Stems enter our machine through this plate, and it passes their pull into the frame. Datum: the feed centre on its front face, x right, y up.

Behind it stand two side plates, 16 mm thick, centred at x ±73.5, with M8 threads at y 69.5, 0 and -87.5. A 2 mm tray and, over that, a 160 x 92 mm die plate are screwed on in front through the same threads.

Stems pass at x -44, -23.5, 0, 27 and 46. Guide tubes of 8 mm at x -44 and 16 mm at x 46 come through, and there are weld beads round a 22 mm stub at x 0.

It stands on the base plate at y -165. The cover behind it spans x ±146, with its top at y 155, falling from x 95 at 28 degrees to y 128.

Peak pull is 1,780 N, straight back. Sap and alcohol; 300 a year.

The load case is a plate bridging two supports. Between the side plates' inner faces the span is 131 mm, so 1,780 N in the middle gives at most 1,780 x 0.131 / 4 = 58 N·m.

The window weakens just that place. It is 114 x 36 mm, which clears the 16 mm guide by 3 mm at the side and leaves 7 mm above and below the 22 mm stub for its weld. Behind the die plate 28 mm of plate remains above the window and 28 below. In 6 mm aluminium 6061-T6 those two strips alone would see 173 MPa, against a yield near 275, and the die plate helps them.

The outline follows the cover's gable, so the plate closes the head's front with no separate panel. Its corners are rounded to 4 mm, like the bends behind them.

Six 9 mm holes pass the M8 screws into the side plates. It is cut from sheet and anodised against sap.

The model, in CadQuery:

```python
"""Front plate."""

from math import radians, tan
import cadquery as cq

PLATE = 12
BASE_TOP = 2 * PLATE
NIP_Z = 189
SHEET = 2
BEND_R = 2
TRAY_DROP = 9
SCREW_X, SCREW_PITCH = 73.5, 157
WINDOW = (114, 36)
FRONT_T = 6
COVER_W = 292
COVER_TOP = 344
COVER_EAVE = 317
COVER_SLOPE = 28
EAVE_RUN = (COVER_TOP - COVER_EAVE) / tan(radians(COVER_SLOPE))
FOLD = BEND_R + SHEET  # outer radius of the cover's bends, used for the plate's corners
TRAY_SCREWS = [(x, y - TRAY_DROP) for x in (-SCREW_X, SCREW_X) for y in (-SCREW_PITCH / 2, SCREW_PITCH / 2)]
DIE_SCREWS = [(-SCREW_X, 0), (SCREW_X, 0)]
CLEAR = {4: 4.5, 5: 5.5, 6: 6.6, 8: 9}


def gable(low):
    """The head's outline from the front, about the nip."""
    half, top = COVER_W / 2, COVER_TOP
    return [(x, z - NIP_Z) for x, z in ((half, low), (half, COVER_EAVE), (half - EAVE_RUN, top), (-half, top), (-half, low))]


window = cq.Workplane("XY").rect(*WINDOW).extrude(-FRONT_T).edges("|Z").fillet(6)

plate = (
    cq.Workplane("XY")
    .polyline(gable(BASE_TOP))
    .close()
    .extrude(-FRONT_T)
    .edges("|Z")
    .fillet(FOLD)
    .cut(window)
    .pushPoints(TRAY_SCREWS + DIE_SCREWS)
    .hole(CLEAR[8])
)

result = plate
```
